This piece closes the rear of a servo motor, guides the shaft's free end and carries the encoder and its cover.

- Datum: joint with the housing z = 0, z rearward; angles from horizontal.
- Housing: register 166 H7, 12.5 deep; eight M8 threads 22 deep on a 186 circle, at 30° and 60° per quadrant; 4 mm dowel standing out 4 at radius 88.5, 74°.
- Bearing 62 x 16, z = -10 to 6, free to slide; wave washer behind it needs 2.5. Load 460 N radial, 210 N axial.
- Shaft tail 24 across, ending at z = 14, where the encoder's mount sits: two M3 screws at 35 either side.
- Cover at z = 14: register 98, 4 deep; M4 screws on a 114 circle at 45°, 7.5 in; its seal loops up to 84 above the axis.
- Leads reach back to z = -10 between radii 50 and 72.
- M12 bolts with 20 mm washers pass on a 200 circle at 45°.
- -20 to +40 °C, spray; 3,000 yearly.

A356, gravity die-cast, forms the hub, ribs and screw bosses in one shot; the fits are turned afterwards. Spigot and bearing seat are cut in one chucking, because their common axis centres the rotor.

The plate is 14 thick at its rim, thinned to a 6.5 web between eight ribs. Between hub and rim the ribs are cut back to z = -3.5, which leaves room for the leads. Bosses 11 across give the M4 threads depth that the web lacks. The outline has recesses at 45° for the machine's bolts.

The seat is 62.015 H6, a little loose so that the ring can slide, with a groove for an O-ring at mid-width to stop it creeping. Aluminium closes on the steel ring by about 0.024 at -20 °C, so the tightest pairs may stick; that needs a cold test. The seat's floor at z = 8.5 leaves the washer its 2.5.

The rear face is turned flat for the cover's seal, round a 97.96 spigot 3.5 high.

The model, in FreeCAD:

```python
"""Rear shield."""

import math
import FreeCAD as App
import Part
from FreeCAD import Vector

FRAME = 180
FLANGE_T = 18
FLANGE_CORNER_D = 233
TIE_PCD, TIE_ANGLES = 186, (30, 60)
TIE_HOLE_D = 9
TIE_SINK_D = 14
TIE_SINK_H = 9
DOWEL_OUT = 4
DOWEL_HOLE_D = 4.3
DOWEL_R = 88.5
DOWEL_ANGLE = 74
LEAD_IN = 0.5
STOCK = 1.5
DRAFT, CORE_DRAFT = 1, 2  # outside and inside
HOUSING_X, HOUSING_L = FLANGE_T, 179
LOBE_W, LOBE_R, RECESS_D, RECESS_R = 118, 2.2, 177, 4  # the recesses take M12 bolts on ISO 7092 washers
REGISTER_D = 166
REGISTER_LEAD = 2
SPIGOT_L = 12
SPIGOT_PLAY = 0.04
RING_GROOVE_W = 3
RING_GROOVE_DEPTH = 1.5
REAR_X, REAR_T, REAR_EDGE_R = HOUSING_X + HOUSING_L, 14, 1.5
SHIELD_WALL, SHIELD_ROOM_D, SHIELD_RIB_T, SHIELD_RIBS, REAR_RIB_H, CAST_R = 6.5, 157, 5, 8, 3.5, 2
REAR_BEARING, REAR_BEARING_X = (30, 62, 16), 187  # ISO 15, 6206
HUB_WALL, FLOAT_PLAY = 6, 0.015
CREEP_GROOVE_W, CREEP_GROOVE_DEPTH = 2.5, 1.65  # for the O-ring that keeps the floating bearing from creeping
WAVE_GAP = 2.5
REAR_PASSAGE_D = 30
COVER_BOSS_D = 11
COVER_PCD = 114
COVER_SCREW_D = 4
COVER_THREAD_L = 9
COVER_REGISTER_D = 98
COVER_SPIGOT_L = 3.5
ENCODER_SEAT_D = 88
SOCKET_SCREW_D = 3
WING_PCD = 70
WING_THREAD_L = 7


def sin(degrees):
    return math.sin(math.radians(degrees))


def cos(degrees):
    return math.cos(math.radians(degrees))


def tan(degrees):
    return math.tan(math.radians(degrees))


def polar(radius, degrees):
    return Vector(radius * cos(degrees), radius * sin(degrees), 0)


def diagonals(pcd):
    return [polar(pcd / 2, 45 + 90 * k) for k in range(4)]


TIE_POINTS = [polar(TIE_PCD / 2, 90 * k + a) for k in range(4) for a in TIE_ANGLES]
DOWEL_POINT = polar(DOWEL_R, DOWEL_ANGLE)
WING_POINTS = [Vector(WING_PCD / 2, 0, 0), Vector(-WING_PCD / 2, 0, 0)]
SPIGOT_D = REGISTER_D - SPIGOT_PLAY
RING_X = REGISTER_LEAD + RING_GROOVE_W / 2
DOWEL_HOLE_L = DOWEL_OUT + 1
COVER_SPIGOT_D = COVER_REGISTER_D - SPIGOT_PLAY
REAR_SEAT_D, CREEP_RING_X = REAR_BEARING[1] + FLOAT_PLAY, REAR_BEARING_X + REAR_BEARING[2] / 2
REAR_SEAT_FLOOR = REAR_BEARING_X + REAR_BEARING[2] + WAVE_GAP - REAR_X


def unit(v):
    return Vector(v).normalize()


def closed_wire(corners, bulges=None):
    """A wire through corners, each [point] or the [start, middle, end] of an arc. bulges holds a point on each side that is an arc, by the number of the corner before it."""
    bulges = bulges or {}
    edges = []
    for k, corner in enumerate(corners):
        if len(corner) == 3:
            edges.append(Part.Arc(*corner).toShape())
        start, end = corner[-1], corners[(k + 1) % len(corners)][0]
        if k in bulges:
            edges.append(Part.Arc(start, bulges[k], end).toShape())
        else:
            edges.append(Part.LineSegment(start, end).toShape())
    return Part.Wire(edges)


def rounded_polygon(points):
    """A closed wire from corners (point, fillet)."""
    corners = []
    for k, (p, size) in enumerate(points):
        if not size:
            corners.append([p])
            continue
        u = unit(points[k - 1][0] - p)
        v = unit(points[(k + 1) % len(points)][0] - p)
        half = u.getAngle(v) / 2
        touch = size / math.tan(half)
        middle = p + unit(u + v) * (size / math.sin(half) - size)
        corners.append([p + u * touch, middle, p + v * touch])
    return closed_wire(corners)


def turned(points):
    """A solid revolved about z, from corners (radius, z) or (radius, z, fillet)."""
    section = rounded_polygon([(Vector(p[0], 0, p[1]), p[2] if len(p) == 3 else 0) for p in points])
    return Part.Face(section).revolve(Vector(0, 0, 0), Vector(0, 0, 1), 360)


def body_outline(inset=0, draft=0):
    """Four lobes on a round wall; the recesses between them clear the mounting bolts. draft is how far the walls have leaned in."""
    frame, lobe, recess = (size - 2 * (inset + draft) for size in (FRAME, LOBE_W, RECESS_D))
    lobe_r, recess_r = LOBE_R - draft, RECESS_R + inset + draft
    a, b = frame / 2, lobe / 2
    c = recess * cos(45) - b
    points = []
    for k in range(4):
        turn = App.Rotation(Vector(0, 0, 1), 90 * k)
        for x, y, size in ((a, b, lobe_r), (c, b, recess_r), (b, c, recess_r), (b, a, lobe_r)):
            points.append((turn.multVec(Vector(x, y, 0)), size))
    return rounded_polygon(points)


def tap_drill(d):
    return {3: 2.5, 4: 3.3, 5: 4.2, 8: 6.8}[d]


def thread_pitch(d):
    return {3: 0.5, 4: 0.7, 5: 0.8, 8: 1.25}[d]


def drill_depth(d, length):
    """The full diameter of a tap drill runs two pitches past the thread."""
    return length + 2 * thread_pitch(d)


def blind_thread(d, length):
    """The room of a blind tapped hole, from z = 0 down, with the 140 degree point of its drill."""
    r, deep = tap_drill(d) / 2, drill_depth(d, length)
    return turned([(0, 0), (d / 2, 0), (d / 2, -length), (r, -length), (r, -deep), (0, -deep - r * tan(20))])


def shield_room(hub_d, boss_pcd, boss_d, inset=0):
    """The room between a shield's hub, its rim, the rib along x and the next rib with its screw boss."""
    hub, rim, boss = hub_d / 2 + inset, SHIELD_ROOM_D / 2 - inset, boss_d / 2 + inset
    r = 3 - inset
    off = SHIELD_RIB_T / 2 + inset + r  # from the middle of a rib to the centres of the fillets
    near = math.sqrt((hub + r) ** 2 - off ** 2)
    far = math.sqrt((rim - r) ** 2 - off ** 2)
    reach = math.sqrt((boss + r) ** 2 - off ** 2)
    pitch = 360 / SHIELD_RIBS
    x, y = Vector(1, 0, 0), Vector(0, 1, 0)
    along, away = polar(1, pitch), polar(1, pitch - 90)
    screw = along * (boss_pcd / 2)

    c1, c2 = x * near + y * off, x * far + y * off
    c3, c4 = along * far + away * off, screw + along * reach + away * off
    c5, c6 = screw - along * reach + away * off, along * near + away * off
    corners = []
    # centre of each fillet and the directions to the two sides it touches
    for c, u, v in ((c1, c1 * -1, y * -1), (c2, y * -1, c2), (c3, c3, away * -1),
                    (c4, away * -1, screw - c4), (c5, screw - c5, away * -1), (c6, away * -1, c6 * -1)):
        u, v = unit(u), unit(v)
        corners.append([c + u * r, c + unit(u + v) * r, c + v * r])
    return closed_wire(corners, {1: polar(rim, pitch / 2), 3: screw + away * boss, 5: polar(hub, pitch / 2)})


def cored_rooms(hub_d, boss_pcd, boss_d, depth, radius=CAST_R, draft=CORE_DRAFT):
    """What the die's cores leave: drafted rooms from z = 0 to depth, rounded at the floor."""
    floor = shield_room(hub_d, boss_pcd, boss_d, depth * tan(draft)).translated(Vector(0, 0, depth))
    room = Part.makeLoft([shield_room(hub_d, boss_pcd, boss_d), floor], True, True)
    room = room.makeFillet(radius, [e for e in room.Edges if e.CenterOfMass.z > depth - 0.01])
    pair = [room, room.mirror(Vector(0, 0, 0), Vector(0, 1, 0))]
    return [s.rotated(Vector(0, 0, 0), Vector(0, 0, 1), 90 * k) for k in range(4) for s in pair]


def ring_spigot(d, root, length):
    """(radius, z) corners up a spigot from its root: the O-ring's groove, the land that centres the shield, and a lead-in at the tip. length is signed."""
    way, r = math.copysign(1, length), d / 2
    near, far = root + way * (RING_X - RING_GROOVE_W / 2), root + way * (RING_X + RING_GROOVE_W / 2)
    return [(r, root), (r, near), (r - RING_GROOVE_DEPTH, near), (r - RING_GROOVE_DEPTH, far), (r, far),
            (r, root + length - way * LEAD_IN), (r - LEAD_IN, root + length)]


def rear_shield_casting():
    """As it leaves the gravity die, which parts at the edge of the joint face. The stock on the rear face stops short of the rounded edge."""
    spigot, seat, passage, ring = SPIGOT_D / 2 + STOCK, REAR_SEAT_D / 2 - STOCK, REAR_PASSAGE_D / 2 - STOCK, COVER_SPIGOT_D / 2 + STOCK
    hub_end, hub, back, tip = REAR_BEARING_X - REAR_X, REAR_BEARING[1] / 2 + HUB_WALL, REAR_T + STOCK, REAR_T + COVER_SPIGOT_L
    inside, room = ENCODER_SEAT_D / 2 - STOCK, SHIELD_ROOM_D / 2

    body = Part.makeLoft([body_outline().translated(Vector(0, 0, -STOCK)),
                          body_outline(draft=back * tan(1.2 * DRAFT)).translated(Vector(0, 0, REAR_T))], True, True)
    body = body.makeFillet(REAR_EDGE_R, [e for e in body.Edges if e.CenterOfMass.z > REAR_T - 0.01])
    inset = REAR_EDGE_R + 0.5
    stock = Part.makeLoft([body_outline(inset).translated(Vector(0, 0, REAR_T)),
                           body_outline(inset, STOCK * tan(10 * DRAFT)).translated(Vector(0, 0, back))], True, True)
    core = turned([(0, hub_end), (hub + 2, hub_end), (hub + 12, -REAR_RIB_H, CAST_R), (room - 8, -REAR_RIB_H, CAST_R), (room - 1, -SPIGOT_L),
                   (spigot - 0.4, -SPIGOT_L), (spigot, -STOCK, CAST_R), (spigot + 3, -STOCK), (ring + 4, back),
                   (ring + 1.5, back, CAST_R), (ring - 0.3, tip), (0, tip)])
    # the seam goes in the middle of a room, clear of the ribs
    core = core.rotated(Vector(0, 0, 0), Vector(0, 0, 1), 180 / SHIELD_RIBS)
    casting = body.fuse(stock).fuse(core).removeSplitter()
    casting = casting.cut(turned([(0, hub_end), (seat + 0.3, hub_end), (seat - 0.4, REAR_SEAT_FLOOR - STOCK, CAST_R), (passage + 0.2, REAR_SEAT_FLOOR - STOCK),
                                  (passage - 0.3, back), (inside - 0.3, back, CAST_R / 2), (inside, tip), (0, tip)]))
    rooms = cored_rooms(2 * hub, COVER_PCD, COVER_BOSS_D, REAR_T - SHIELD_WALL + SPIGOT_L)
    return casting.cut([s.translated(Vector(0, 0, -SPIGOT_L)) for s in rooms])


seat, passage, hub_end, clear = REAR_SEAT_D / 2, REAR_PASSAGE_D / 2, REAR_BEARING_X - REAR_X, FLANGE_CORNER_D / 2
ring, tip = COVER_SPIGOT_D / 2, REAR_T + COVER_SPIGOT_L
shield = rear_shield_casting()
# joint face and spigot
shield = shield.cut(turned([(clear, 0), *ring_spigot(SPIGOT_D, 0, -SPIGOT_L), (clear, -SPIGOT_L)]))
# the rear face and the cover's spigot
shield = shield.cut(turned([(clear, REAR_T), (ring, REAR_T), (ring, tip - LEAD_IN), (ring - LEAD_IN, tip), (clear, tip)]))
# bearing seat, shaft passage and the encoder's seat
shield = shield.cut(turned([(0, hub_end), (seat + LEAD_IN, hub_end), (seat, hub_end + LEAD_IN), (seat, REAR_SEAT_FLOOR), (passage, REAR_SEAT_FLOOR),
                            (passage, REAR_T), (ENCODER_SEAT_D / 2, REAR_T), (ENCODER_SEAT_D / 2, tip), (0, tip)]))
shield = shield.cut(Part.makeCylinder(seat + CREEP_GROOVE_DEPTH, CREEP_GROOVE_W, Vector(0, 0, CREEP_RING_X - REAR_X - CREEP_GROOVE_W / 2)))
shield = shield.removeSplitter()

holes = [Part.makeCylinder(DOWEL_HOLE_D / 2, DOWEL_HOLE_L, DOWEL_POINT)]
for p in TIE_POINTS:
    hole = Part.makeCylinder(TIE_HOLE_D / 2, REAR_T, p)
    sink = Part.makeCylinder(TIE_SINK_D / 2, TIE_SINK_H, p + Vector(0, 0, REAR_T - TIE_SINK_H))
    holes.append(hole.fuse(sink))
for p in diagonals(COVER_PCD):
    holes.append(blind_thread(COVER_SCREW_D, COVER_THREAD_L).translated(p + Vector(0, 0, REAR_T)))
for p in WING_POINTS:
    holes.append(blind_thread(SOCKET_SCREW_D, WING_THREAD_L).translated(p + Vector(0, 0, REAR_T)))
shield = shield.cut(holes)

result = shield.removeSplitter()
Part.show(result)
```
